Dirt and freezing rain must be kept out of the keyway of an outdoor handle by a soft ring between its lock cylinder and a sliding cover, 20,000 a year. Taking the cylinder's front face as zero, the ring passes through a 17.8 mm hole in the lever, which has a 20.7 mm seat, 0.85 deep, at its rear, closed by the 22 mm cylinder; the lever's outer face is at 4.1. The cover's flat underside slides across at 4.5, led in by a ramp that starts at 5.7, and the ring must leave the 7.5 x 2.4 mm keyway in the middle free for the key.

The ring has to stay soft in frost and stand weather, so it is compression moulded in EPDM of about 50 Shore A.

A flange 20.4 mm across and 1 mm thick lies in the 0.85 mm seat. The cylinder squeezes it by 0.15 mm, which holds and seals it without glue. From there a 0.9 mm sleeve, 17.6 mm outside, fills the hole with 0.1 mm of play at its rear.

The front leans inward as a lip of the same thickness. Free, it reaches 5.1 mm, so the cover's underside at 4.5 bends it by 0.6. The ramp's mouth stands 0.6 mm above the free lip and so catches it from above, not on its edge. Silicone grease, which EPDM tolerates, helps the cover slide over it. The lip's opening is 12.7 mm, well clear of the keyway.

The even wall suits a two-part mould that parts under the flange and inside the lip.

The model, in CadQuery:

```python
"""Cover seal, about the Z axis, with its lip toward +Z. The cylinder's front face, the brief's zero, lies at Z = LOCK_Z."""

import math

import cadquery as cq

KEY_HOLE_D = 17.8
LOCK_Z = 26.4
LIP_D, LIP_T, LIP_Z, LIP_KNEE_Z = 13.6, 0.9, 31.5, 30
LIP_FLANGE_D = 20.4
LIP_FLANGE_T = 1

sleeve = KEY_HOLE_D / 2 - 0.1 - LIP_T / 2
knee, tip = cq.Vector(sleeve, LIP_KNEE_Z), cq.Vector(LIP_D / 2, LIP_Z - LIP_T / 2)
lip = tip - knee
middle = (knee + tip) / 2
flange_w = LIP_FLANGE_D / 2 - sleeve + LIP_T / 2
sleeve_h = LIP_KNEE_Z - LOCK_Z

profile = (
    cq.Sketch()
    .push([(LIP_FLANGE_D / 2 - flange_w / 2, LOCK_Z + LIP_FLANGE_T / 2)])
    .rect(flange_w, LIP_FLANGE_T)
    .reset()
    .push([(sleeve, LOCK_Z + sleeve_h / 2)])
    .rect(LIP_T, sleeve_h)
    .reset()
    .push([(middle.x, middle.y)])
    .slot(lip.Length, LIP_T, angle=math.degrees(math.atan2(lip.y, lip.x)))
    .reset()
    .clean()
)

result = cq.Workplane("XZ").placeSketch(profile).revolve(360, (0, 0, 0), (0, 1, 0))
```
